This gear takes the swing motor's torque down to the reducer of our robot. Everything is measured from the collar on the motor's shaft, toward the shaft's end.

The shaft is 35 mm in diameter and 45 mm long, with a 10 x 8 key and an M8 thread in its end. The driven wheel has 83 teeth of module 2, 20° pressure angle, and its centre is 105 mm from the shaft's. Its teeth lie from 227 to 243 mm. A casting can hold a ball bearing of 50 x 72 x 12 from 191 to 203 mm. The gear goes in with the motor, and the bearing comes with it.

Motor peak torque is 71 N m, at up to 4,000 rpm, in grease. There are 800 robots a year with one each.

The centre distance leaves 22 teeth for the pinion: 2 × (22 + 83) / 2 = 105 mm. At 71 N m the tooth force is 71 / 0.022 = 3.2 kN. Over the wheel's 16 mm the tooth roots see about 305 MPa, so the gear is 16MnCr5, turned, hobbed and case-hardened, with ground seats.

The teeth sit 235 mm from the collar. Carried by the motor shaft alone they would bend away from the wheel, so a 50 mm journal takes the bearing, whose middle is just 38 mm from theirs. The teeth are 48 mm over their tips, so the bearing slides on over them. A groove takes its retaining ring.

The teeth are 20 mm wide, 2 mm past the wheel on each side. A waist of 38.5 mm, under the root, lets the hob run out. The socket is 46 mm deep, and its keyway ends in a relief groove for the broach. A 14.5 mm bore from the toothed end takes the M8 screw to its seat.

CAD program (CadQuery, mm):

```python
"""J1 input gear."""

import math
import cadquery as cq

LEAD_IN = 0.6
SEAT = 0.01  # a ball bearing's turning ring grips by so much; its standing ring slides, with 0.02 of play
CLEAR = {3: 3.4, 4: 4.5, 5: 5.5, 6: 6.6, 8: 9, 10: 11, 12: 13.5, 16: 17.5}
SINK = {4: 8, 5: 9.5, 6: 11, 8: 14.5, 10: 17.5, 12: 20, 16: 26}
KEY_WIDTH, KEY_HEIGHT, KEY_SEAT = 10, 8, 5  # DIN 6885, form A
MOTOR_SHAFT, MOTOR_COLLAR, MOTOR_REACH = 35, 10, 55
J1_SEAT = 215
J1_FACE = J1_SEAT + 73
B6910_BORE, B6910_WIDTH = 50, 12
LARGE_SEAL_BORE = 55
CLIP_GROOVE, CLIP_WIDTH = 49, 0.7  # a light spiral ring: its groove's diameter and its thickness
MODULE, TEETH, GEAR_WIDTH, THIN = 2, 22, 20, 0.1
J1_MOTOR_Z = 545
J1_WHEEL_Z = J1_FACE + 4
J1_BEARING_Z = J1_FACE + 44


def flank(module, teeth, thin):
    """(radius, half the tooth's angle) at root, start of the involute, its middle and tip; 20 degrees."""
    pitch, angle = module * teeth / 2, math.radians(20)
    base, root, tip = pitch * math.cos(angle), pitch - 1.25 * module, pitch + module
    start = max(base, root)

    def half(r):
        roll = math.acos(min(base / r, 1))
        return (math.pi * module / 2 - thin) / (2 * pitch) + math.tan(angle) - angle - math.tan(roll) + roll
    return [(r, half(r)) for r in (root, start, 0.55 * start + 0.45 * tip, tip)]


def toothed(body, z):
    """Cuts the gaps of a spur gear from z upward; a tooth lies on +x."""
    step, points = math.pi / TEETH, flank(MODULE, TEETH, THIN)
    tip, half = points[-1]
    points.append((tip + 1, half))
    low = [(r * math.cos(a), r * math.sin(a)) for r, a in points]
    high = [(r * math.cos(2 * step - a), r * math.sin(2 * step - a)) for r, a in points]
    gap = (
        cq.Workplane("XY", origin=(0, 0, z))
        .moveTo(*low[0])
        .lineTo(*low[1])
        .threePointArc(low[2], low[3])
        .lineTo(*low[4])
        .lineTo(*high[4])
        .lineTo(*high[3])
        .threePointArc(high[2], high[1])
        .lineTo(*high[0])
        .close()
        .extrude(GEAR_WIDTH)
    )
    for i in range(TEETH):
        body = body.cut(gap.rotate((0, 0, 0), (0, 0, 1), i * 360 / TEETH))
    return body


C = LEAD_IN
# z = 0 on the motor shaft's collar; the waist is as long as the hob runs out
hub, neck, screw, grip = LARGE_SEAL_BORE, B6910_BORE + SEAT, 8, 46
length = J1_MOTOR_Z - MOTOR_COLLAR - J1_WHEEL_Z + 2
J1_JOURNAL, RELIEF = J1_MOTOR_Z - MOTOR_COLLAR - J1_BEARING_Z - B6910_WIDTH, 4

deep = MOTOR_REACH - MOTOR_COLLAR + 1
teeth = length - GEAR_WIDTH
tip = MODULE * (TEETH + 2)
waist = MODULE * (TEETH - 2.5) - 0.5
seat = deep + grip
hole = CLEAR[screw]
keyway_top = MOTOR_SHAFT / 2 + KEY_HEIGHT - KEY_SEAT + 0.2
relief = math.ceil(2 * math.hypot(keyway_top, KEY_WIDTH / 2))
groove = J1_JOURNAL + B6910_WIDTH

# (diameter, z)
profile = [
    (MOTOR_SHAFT, C), (MOTOR_SHAFT + 2 * C, 0), (hub - 2 * C, 0), (hub, C),
    (hub, deep + 5), (waist, deep + 5),
    (waist, J1_JOURNAL - 6), (hub, J1_JOURNAL - 6), (hub, J1_JOURNAL), (neck, J1_JOURNAL),
    (neck, groove), (CLIP_GROOVE, groove),
    (CLIP_GROOVE, groove + CLIP_WIDTH + 0.1), (neck, groove + CLIP_WIDTH + 0.1),
    (neck, teeth - 17 - 0.5), (neck - 2 * 0.5, teeth - 17), (waist, teeth - 17),
    (waist, teeth), (tip, teeth), (tip, length - C), (tip - 2 * C, length),
    (SINK[screw], length), (SINK[screw], seat), (hole, seat), (hole, deep),
    (relief, deep), (relief, deep - RELIEF), (MOTOR_SHAFT, deep - RELIEF),
]

piece = (
    cq.Workplane("XZ")
    .polyline([(d / 2, z) for d, z in profile])
    .close()
    .revolve(360, (0, 0, 0), (0, 1, 0))
)
piece = toothed(piece, teeth)

# a single-tooth broach cuts it, and runs out in the relief groove
keyway = cq.Workplane("XY").box(keyway_top, KEY_WIDTH, deep - RELIEF / 2, centered=(False, True, False))

result = piece.cut(keyway)
```
